We need the front body of a 65.5 mm underwater motor pod. It closes the motor, holds the shaft's thrust bearing and carries four rods that support a duct. Zero is its rear face, positive toward the propeller.

- Motor housing: a spigot enters from the rear, 60.9 mm for 8 mm with two O-rings, then M60 × 1 from 10 to 14.5 mm. Potted windings end at 12.5 mm.
- Bearing: 26 mm outside, from 20.5 to 28.5 mm. It and the seal carrier push rearward with 2.5 kN.
- Seal carrier, entering from the front: 28.9 mm spigot with O-rings, then M28 × 1 up to the bearing. Its conical head continues the body from 44.5 mm, 33.6 mm across.
- Rods: 5 mm, a quarter turn apart, leaning 29° forward of radial, on axes that cross the centre line at 15.4 mm. The full bar ends 22 mm off centre, followed by an M4 × 0.5 stud 5.8 mm long. Root moment is 2.5 N m each.

Salt water at 3.5 MPa; 400 a year.

Everything here depends on one axis, so the carrier's socket and the bearing seat are turned in a single chucking. The material is 6061-T6, hard anodised, with bearing seat and threads masked behind O-rings or locking compound.

The bearing stops on a shoulder round a 22 mm hole: inside the bearing's rounded edge, 2.5 kN on about 125 mm² is 20 MPa.

Outside, a 48 mm radius runs into a 43° cone that meets the carrier's head. Where the rods enter, this surface is within 2° of square to them, so a drill starts cleanly. Each rod gets a reamed socket 6 mm deep, cut to 5.07 mm before coating. The full bar bears there at about 100 MPa, and the tapped hole below only draws it home. These holes are blind, so they give the sea no way in.

Four curved pockets, 8.5 mm deep, take weight out between the rods. They leave 4.4 mm to the outside, 2.5 mm to the bearing seat and about 2 mm to the thread relief in front of it.

The model, in build123d:

```python
"""Nose."""

import math
from build123d import *

THROAT_D = 107.5
THROAT_FROM = 15
ROD_COUNT, ROD_RAKE = 4, 29
ROD_FREE_L = 35
ROD_END_AT = 7.5
ROD_SOCKET_D, ROD_SOCKET_L = 5.07, 6  # 5.03 once anodised, and locking compound fills the rest
STUD_D = 4
STUD_PITCH = 0.5
STUD_TAP, STUD_DRILL = 6.6, 7.4
POD_D = 65.5
NOSE_SEAM_AT = -40  # from the duct's inlet
NOSE_L, NOSE_STRAIGHT, NOSE_R, NOSE_ANGLE = 50.5, 8.5, 48, 43
NOSE_SEAM = 0.15
LEAD_IN = 0.5
SOCKET_D, SOCKET_L = 61, 8.5
MOUTH_L, MOUTH_RISE = 1.5, 0.5  # lead-in for an O-ring
JOINT_THREAD_D = 60
SPIGOT_L = 14.5
RELIEF_W = 2
SOCKET_RELIEF = 0.4
NOSE_FLOOR, NOSE_FLOOR_D, NOSE_ROOM_D = 18, 54, 57
NOSE_HOLE_D, NOSE_SHOULDER = 22, 20.5  # the shoulder takes the thrust and the sea's pressure on shaft and carrier, 2.5 kN together
NOSE_FACE = 44.5  # from here the seal carrier's head goes on to the tip
NOSE_POCKET_R, NOSE_POCKET_W, NOSE_POCKET_ARC, NOSE_POCKET_DEPTH = 20, 9, 30, 8.5
FRONT_BEARING = (10, 26, 8, 15.1)
SEAT_PLAY = 0.01
CARRIER_SOCKET_D, CARRIER_THREAD_D = 29, 28
RAKE = math.radians(ROD_RAKE)
ROD_L = ROD_FREE_L + ROD_SOCKET_L
ROD_END_R = THROAT_D / 2 + (THROAT_FROM - ROD_END_AT) * math.tan(RAKE)
NOSE_BEND = (POD_D / 2 - NOSE_R * (1 - math.cos(math.radians(NOSE_ANGLE))), NOSE_STRAIGHT + NOSE_R * math.sin(math.radians(NOSE_ANGLE)))
NOSE_TAPER = 2 * math.tan(math.radians(NOSE_ANGLE))
NOSE_FACE_D, NOSE_TIP_D = (2 * NOSE_BEND[0] - (z - NOSE_BEND[1]) * NOSE_TAPER for z in (NOSE_FACE, NOSE_L))
FRONT_SEAT_D = FRONT_BEARING[1] + SEAT_PLAY
UP = (Align.CENTER, Align.CENTER, Align.MIN)


def section(*corners):
    """Half section of a turned piece, from its corners: (diameter, z) or (diameter, z, chamfer)."""
    with BuildSketch(Plane.XZ) as sketch:
        Polygon(*[(c[0] / 2, c[1]) for c in corners], align=None)
        for d, z, size in (c for c in corners if len(c) == 3):
            chamfer(sketch.vertices().sort_by_distance((d / 2, z, 0))[0], size)
    return sketch.sketch


def mouth(bore_d, z):
    """Corners of the lead-in at the upstream end of an O-ring's bore, from the inside out."""
    return [(bore_d, z + MOUTH_L), (bore_d + 2 * MOUTH_RISE, z)]


def socket(bore_d, thread_d):
    """Corners of a screwed joint's female half, from its far end to its mouth at z = 0."""
    relief_d = thread_d + SOCKET_RELIEF
    return [(relief_d, SPIGOT_L + RELIEF_W), (relief_d, SPIGOT_L), (thread_d, SPIGOT_L), (thread_d, SOCKET_L), (bore_d, SOCKET_L), *mouth(bore_d, 0)]


def moved(corners, z, way=1):
    """These corners with their z = 0 at z; way -1 turns them end for end."""
    return [(d, z + way * along, *size) for d, along, *size in corners]


def kidney(r, arc, width):
    """A curved slot about the axis, with its middle on +x."""
    with BuildSketch() as slot:
        SlotArc(Edge.make_circle(r, start_angle=-arc / 2, end_angle=arc / 2), width)
    return slot.sketch


def rod_places(along, origin=0):
    """A place on each rod's axis, this far outside the rod's end, with z pointing outward."""
    seat = Pos(ROD_END_R, 0, ROD_END_AT - origin) * Rot(0, 90 - ROD_RAKE, 0) * Pos(0, 0, along)
    return [Rot(0, 0, k * 360 / ROD_COUNT) * seat for k in range(ROD_COUNT)]


def tapped(d, pitch, tap, drill):
    """Half section of a blind tapped hole that runs down from z = 0."""
    core = d - pitch
    return section((0, 0), (d, 0), (d, -tap), (core, -tap), (core, -drill), (0, -drill - 0.18 * core))


def tapped_hole(d, pitch, tap, drill):
    with BuildPart() as hole:
        revolve(tapped(d, pitch, tap, drill), Axis.Z)
    return hole.part


room_from = SPIGOT_L + RELIEF_W
with BuildPart() as nose:
    with BuildSketch(Plane.XZ):
        with BuildLine():
            shoulder = RadiusArc(NOSE_BEND, (POD_D / 2, NOSE_STRAIGHT), NOSE_R)
            Polyline(shoulder @ 1, (POD_D / 2, NOSE_SEAM), (POD_D / 2 - NOSE_SEAM, 0), (0, 0), (0, NOSE_FACE), (NOSE_FACE_D / 2, NOSE_FACE), shoulder @ 0)
        make_face()
    revolve(axis=Axis.Z)
    revolve(section((0, 0), (0, NOSE_FACE), *moved(socket(CARRIER_SOCKET_D, CARRIER_THREAD_D)[::-1], NOSE_FACE, -1),
                    (FRONT_SEAT_D, NOSE_FACE - room_from, LEAD_IN), (FRONT_SEAT_D, NOSE_SHOULDER), (NOSE_HOLE_D, NOSE_SHOULDER), (NOSE_HOLE_D, NOSE_FLOOR),
                    (NOSE_FLOOR_D, NOSE_FLOOR), (NOSE_ROOM_D, room_from), *socket(SOCKET_D, JOINT_THREAD_D)), Axis.Z, mode=Mode.SUBTRACT)
    with BuildSketch(Plane.XY.offset(NOSE_FLOOR)):
        with PolarLocations(0, ROD_COUNT, 180 / ROD_COUNT):
            add(kidney(NOSE_POCKET_R, NOSE_POCKET_ARC, NOSE_POCKET_W))
    extrude(amount=NOSE_POCKET_DEPTH, mode=Mode.SUBTRACT)
    with Locations(*rod_places(-ROD_L, NOSE_SEAM_AT)):
        Cylinder(ROD_SOCKET_D / 2, 2 * ROD_SOCKET_L, align=UP, mode=Mode.SUBTRACT)
        add(tapped_hole(STUD_D, STUD_PITCH, STUD_TAP, STUD_DRILL), mode=Mode.SUBTRACT)

result = nose.part
```
